At the ends of its travel a robot arm should touch something soft before metal meets metal. Please design that buffer; one shape serves four places, 6,000 pieces a year.

It sits on a flat milled seat and is held by a shoulder screw: shoulder Ø8 and 10 mm long, head Ø13 and 5.5 mm high. Take the screw's axis as datum. A lug on the neighbouring link arrives sideways, along the seat, from +x. At the shoulder, metal stops it when its face is 21 mm from the datum. At the elbow a ledge stops it at nearly the same distance; this ledge is 18 mm high and runs past the buffer, 28 mm to one side of the datum. Behind the buffer the seat ends at x −18.5 in a step 2 mm high; a cast wall about 14 mm high stands some 3 mm further back.

The metal stop carries the arm; the buffer only softens the first contact. The lug must never strike the screw's head. Gear oil and grease may reach it.

Oil and grease point to NBR, pressed in a two-part mould.

Seen from above, the block is a house with its roof toward the lug. At its widest it reaches 26 mm to each side, which leaves 2 mm to the elbow's ledge. The ridge lies 26 mm from the screw, or about 25.5 mm after rounding, so the rubber gives roughly 4.5 mm before metal lands at 21 mm. Contact starts on a narrow ridge and widens, so the force rises gently.

The flat back is at x −18, half a millimetre from the step. The screw takes the first push, then the foot of the block also meets the step. Above it the rubber has room to bulge toward the cast wall.

The block is 16 mm thick. A 14 mm counterbore, 5.5 mm deep, sinks the screw's head. Below it 10.5 mm of rubber stands against a 10 mm shoulder, so the screw pinches it by 0.5 mm. The 7.7 mm hole grips the 8 mm shoulder. The sides taper by 0.5 mm toward the top to leave the mould, and the top edge is bevelled.

CAD program (CadQuery, mm):

```python
"""Damper."""

import cadquery as cq

DAMPER = [(-18, -24), (12, -26), (26, 0), (12, 26), (-18, 24)]
DAMPER_THICK = 16
DAMPER_SEAT = 10


def outline(corners, height, inset, radius):
    """A closed line through corners (a, b) that run anticlockwise, with all sides moved in and the corners rounded."""
    n = len(corners)
    points = [cq.Vector(a, b, height) for a, b in corners]
    sides = [(points[(k + 1) % n] - points[k]).normalized() for k in range(n)]
    tips = []
    for k, point in enumerate(points):
        u, v = sides[k - 1], sides[k]
        tips.append(point + (v - u) * (inset / u.cross(v).z))
    wire = cq.Wire.makePolygon(tips, close=True)
    return wire.fillet2D(radius, wire.Vertices())


def drafted(corners, *levels):
    """A loft of one outline through levels (height, inset, radius): draft and chamfers."""
    return cq.Solid.makeLoft([outline(corners, *level) for level in levels], True)


damper = (
    cq.Workplane(obj=drafted(DAMPER, (0, 0, 4), (DAMPER_THICK - 2, 0.5, 3.5), (DAMPER_THICK, 2, 3)))
    .faces(">Z")
    .workplane(origin=(0, 0, DAMPER_THICK))
    .cboreHole(2 * 3.85, 2 * 7, DAMPER_THICK - DAMPER_SEAT - 0.5)
)

result = damper
```
